- A spacer between a drone's two hub plates, above one landing leg, so that both plates share the landing load.
- Datum: the centre of the leg's screw pattern, with x outward.
- Plates: 39 mm apart, with 4.5 mm holes at x ±11.5, y ±19. M4 screws run from the upper plate down into the leg's socket below the lower one.
- Room: a screw head under the upper plate ends at x = −18.6, the plates end at x = 21, and the arm clamps leave y ±28.
- Load: 800 N upward from the ground, 133 mm outboard of the datum.
- Outdoor use, light weight wanted.
- 120 a year.

The ground force acts far outboard, so it tips the leg: 800 × 133 = 106 N m. Over a screw pitch of 23 mm, this presses the outer side of the block with about 5.0 kN and pulls the inner pair of screws with about 4.2 kN. Four loose spacers could carry that, but they could lean and would have to be held in place at assembly. One block keeps the plates square to each other.

It is 34 × 48 mm and 39 mm high, milled and drilled from above in 6061-T6, then faced to height, since the height sets the plate gap.

The middle carries little, so it is cut out to 2.5 mm walls, with a gusset left in each corner round a 4.5 mm screw hole. Half of the remaining section is about 280 mm², which puts the pressed side at 18 MPa. The window's corners have a 6.2 mm radius, so a 12 mm cutter goes round them.

The part in CadQuery (millimetres):

```python
"""Leg block. The socket's screws run through it, so that both hub plates bear a landing."""

import cadquery as cq

CLEAR = {2.5: 2.9, 3: 3.4, 4: 4.5}  # clearance holes
SOCKET_CORNER = 5
SOCKET_SCREWS = [(x, y) for x in (-15, 8) for y in (-19, 19)]
BLOCK, BLOCK_WALL, BLOCK_GUSSET = (34, 48), 2.5, 11.5  # between the hub plates over each leg
HUB_GAP = 39
INSIDE_R = 6.2


def mirrored(points):
    """Closes an outline that is symmetric about x = 0."""
    return [*points, *((-x, y) for x, y in reversed(points))]


BLOCK_X = sum(x for x, _ in SOCKET_SCREWS) / len(SOCKET_SCREWS)
BLOCK_HOLES = [(x - BLOCK_X, y) for x, y in SOCKET_SCREWS]


def block_window():
    x, y = (size / 2 - BLOCK_WALL for size in BLOCK)
    points = mirrored([(x - BLOCK_GUSSET, -y), (x, BLOCK_GUSSET - y), (x, y - BLOCK_GUSSET), (x - BLOCK_GUSSET, y)])
    return cq.Workplane("XY").polyline(points).close().extrude(HUB_GAP).edges("|Z").fillet(INSIDE_R)


block = (
    cq.Workplane("XY")
    .box(*BLOCK, HUB_GAP, centered=(True, True, False))
    .edges("|Z")
    .fillet(SOCKET_CORNER)
    .cut(block_window())
    .faces(">Z")
    .workplane(origin=(0, 0, 0))
    .pushPoints(BLOCK_HOLES)
    .hole(CLEAR[4])
)

result = block
```
